- Ties the rim of a small tricycle wheel to its hub. There are 14 in a wheel, leaning alternately to each side.
- Datum: the wheel's centre.
- Rim: steel, 1.2 mm thick, the middle of its floor at radius 135.4 mm, with 3.2 mm holes in the wheel's middle plane. Solid rubber presses on the floor from outside.
- Hub: on each side a thin steel cone, 32 mm across, whose inner face follows the spokes' line. That line meets the axle 33 mm from the middle plane. The cone turns flat inside radius 9.5 mm.
- Load: up to 920 N on the wheel, which may stand on one spoke.
- No truing or tightening in use; rain.
- 560,000 a year.

At more than half a million a year, this has to be a piece of wire that needs no thread or nipple. I cut 2.8 mm mild steel wire and cold-head one end; S235 welds readily to both rim and hub.

The head is 5 mm across and 1.2 mm thick. It can't pass the 3.2 mm hole, and it is thin enough to lie under the rubber. The whole spoke is about 131 mm long. Its plain end laps the hub's cone by about 6 mm, which gives room for a resistance weld, and stops just short of the flat.

If one spoke carries the whole 920 N, the stress is 920/6.16 = 149 MPa of 235. Welded at both ends, a straight wire of this length buckles at about 1,100 N.

CAD program (CadQuery, mm):

```python
"""Rear spoke. Its origin is not the wheel's centre but the middle of the rim's floor, at the spoke's hole; z runs down the spoke to the hub."""

from math import atan2, cos, hypot, tan
import cadquery as cq

REAR_R = 152.5
TYRE_H = 17
TYRE_SQUEEZE = 0.5
RIM_T = 1.2
SPOKE_D = 2.8
SPREAD = 33
SPOKE_HEAD_D, SPOKE_HEAD_H = 5, 1.2  # under the tyre
CAP_FLAT_R = 9.5


def rim_r(radius):
    """Of the middle of the rim's floor."""
    return radius - TYRE_H + TYRE_SQUEEZE - RIM_T / 2


def spoke_length(radius):
    """From the rim to the hub cap's flat."""
    return int(hypot(rim_r(radius), SPREAD) * (1 - CAP_FLAT_R / rim_r(radius)))


def spoke_top(radius):
    """The end of the head, whose edge bears on the rim's floor."""
    lean = atan2(SPREAD, rim_r(radius))
    return -RIM_T / 2 / cos(lean) - SPOKE_HEAD_D / 2 * tan(lean) - SPOKE_HEAD_H


radius = REAR_R

head = cq.Workplane("XY", origin=(0, 0, spoke_top(radius))).circle(SPOKE_HEAD_D / 2).extrude(SPOKE_HEAD_H)
shank = (
    cq.Workplane("XY", origin=(0, 0, spoke_top(radius)))
    .circle(SPOKE_D / 2)
    .extrude(spoke_length(radius) - spoke_top(radius))
)

result = head.union(shank)
```
